Please design the cheek that holds one side of a racing quadcopter's flight camera and takes frontal hits for it. Both sides should use the same part, so make 6,000 a year.

Datum: the frame's centre, on the lower deck's top face. The lower deck is 3 mm thick, with a slot 2.05 mm wide from 26.82 to 31.48 mm ahead. The upper deck's underside is 23 mm up on posts. It is 2 mm thick, with a slot 2.05 mm wide from 24.98 to 28.42 mm, and its front edge is at 30.3 mm. Neither slot may show a tab beyond the deck's far face. We cut both slots 0.05 mm wider than each lot of cheek sheet measures; 2.05 mm is for sheet of 2 mm. A post's front is at 22.9 mm.

The camera's M2 side screw sits 11.8 mm up and needs about 6 mm of fore-and-aft adjustment. The cheek's outer face is 9.1 mm from the centreline; an 89 mm propeller turns about a point 53 mm out and 53 mm ahead. A 50 N knock can land on one cheek. No carbon or glass-fibre sheet on our mill.

Two slots 2.05 mm wide call for 2 mm sheet, so this is a flat routed plate in phenolic laminate. It has no handed features and serves either side.

The lower tab is 4.7 mm long in a 4.66 mm slot and presses in, so the plate stands by itself until the upper deck arrives. The upper tab slips in. Both end 0.2 mm short of the far face. The shoulders are 23.04 mm high, 0.04 mm above the posts, so the deck clamps them. Drilled 1 mm reliefs let the square corners seat.

An 8.6 x 2.2 mm slot takes the camera screw. The nose reaches 40.6 mm ahead and leaves the propeller about 1.1 mm at rest; more nose would guard the lens better but narrow that gap. A nib ahead of the upper deck backs up the tab. If the lower tab took all 50 N, its shear between the reliefs would be 50 / (4.1 × 2) = 6 MPa. The nose itself needs a knock test.

CAD program (OpenSCAD, mm):

```openscad
// Camera plate. Cheek of the camera bay, lying flat: X is forward, Y is up from the bottom plate.

$fn = 96;

STANDOFF_L = 23;
BOTTOM_T = 3;
TOP_T = 2;
TOP_NOSE_Y = 30.3;
SIDE_T = 2;  // set to each lot of sheet as measured; the slots in both decks are cut 0.05 wider
SIDE_REAR_Y = 23.7;
SIDE_FRONT_Y = 34;
LOWER_TAB = [26.8, 31.5];  // from, to along X; the Y in these names is the frame's, which runs forward
UPPER_TAB = [25, 28.4];
SHOULDER_NIP = 0.04;  // the shoulders stand over the standoffs, so that the front screws clamp the plate
TAB_SHORT = 0.2;  // a tab ends under the plate's far face
TAB_LEAD = 0.4;  // rounds the tips of the tabs
RELIEF_D = 1;  // drilled in each square inside corner
RELIEF_IN = 0.2;
NIB_Y = [TOP_NOSE_Y + 0.3, 33.8];  // stands before the top plate's tip

// corners: x, y, radius
SIDE_NOSE = [[SIDE_FRONT_Y, 7.6, 1.2], [40.1, 8.7, 1], [41.5, 16.8, 11], [NIB_Y[1], 24, 1]];
UPPER_WINDOW = [[29.5, 15.3, 1], [37.7, 15.3, 1], [34.6, 21.2, 4.5], [29.5, 21.2, 1]];
LOWER_WINDOW = [[27, 1.7, 1], [32, 1.7, 1], [32, 5.8, 1.5], [27, 10.2, 1]];
REAR_SLOT_AT = [26.4, 18.7];
REAR_SLOT = [4.2, 2.2];  // length and width; it stands upright
CAMERA_SLOT_AT = [30.7, 11.8];  // the camera's M2 side screw
CAMERA_SLOT = [8.6, 2.2];

low = TAB_SHORT - BOTTOM_T;
high = STANDOFF_L + TOP_T - TAB_SHORT;
nib = STANDOFF_L + TOP_T;
shoulder = STANDOFF_L + SHOULDER_NIP;

outline = concat(
    [[SIDE_REAR_Y, 0, 0],
     [LOWER_TAB[0], 0, 0], [LOWER_TAB[0], low, TAB_LEAD],
     [LOWER_TAB[1], low, TAB_LEAD], [LOWER_TAB[1], 0, 0],
     [SIDE_FRONT_Y, 0, 0]],
    SIDE_NOSE,
    [[NIB_Y[1], nib, TAB_LEAD], [NIB_Y[0], nib, TAB_LEAD], [NIB_Y[0], shoulder, 0],
     [UPPER_TAB[1], shoulder, 0], [UPPER_TAB[1], high, TAB_LEAD],
     [UPPER_TAB[0], high, TAB_LEAD], [UPPER_TAB[0], shoulder, 0],
     [SIDE_REAR_Y, shoulder, 0]]
);

reliefs = concat(
    [[LOWER_TAB[0] - RELIEF_IN, -RELIEF_IN], [LOWER_TAB[1] + RELIEF_IN, -RELIEF_IN]],
    [for (y = [UPPER_TAB[0] - RELIEF_IN, UPPER_TAB[1] + RELIEF_IN, NIB_Y[0] - RELIEF_IN])
        [y, shoulder + RELIEF_IN]]
);

function xy(c) = [c[0], c[1]];
function unit(v) = v / norm(v);

// The points of a corner at p of radius r, between its neighbours a and b.
function corner_arc(a, p, b, r) =
    r == 0 ? [p] :
    let (
        u = unit(a - p),
        v = unit(b - p),
        half = acos(u * v) / 2,
        centre = p + unit(u + v) * r / sin(half),
        start = p + u * r / tan(half) - centre,
        from = atan2(start[1], start[0]),
        sweep = (180 - 2 * half) * sign(cross(v, u)),
        steps = ceil($fn * abs(sweep) / 360)
    )
    [for (i = [0 : steps]) centre + r * [cos(from + sweep * i / steps), sin(from + sweep * i / steps)]];

// The face inside a list of corners.
module rounded(corners) {
    n = len(corners);
    polygon([
        for (i = [0 : n - 1])
            for (p = corner_arc(xy(corners[(i + n - 1) % n]), xy(corners[i]),
                                xy(corners[(i + 1) % n]), corners[i][2]))
                p
    ]);
}

module slot(size) {
    hull()
        for (side = [-1, 1])
            translate([side * (size[0] - size[1]) / 2, 0])
                circle(d = size[1]);
}

linear_extrude(height = SIDE_T)
    difference() {
        rounded(outline);

        // windows and the camera's slot
        rounded(UPPER_WINDOW);
        rounded(LOWER_WINDOW);
        translate(REAR_SLOT_AT) rotate(90) slot(REAR_SLOT);
        translate(CAMERA_SLOT_AT) slot(CAMERA_SLOT);

        // reliefs let the shoulders seat
        for (at = reliefs)
            translate(at) circle(d = RELIEF_D);
    }
```
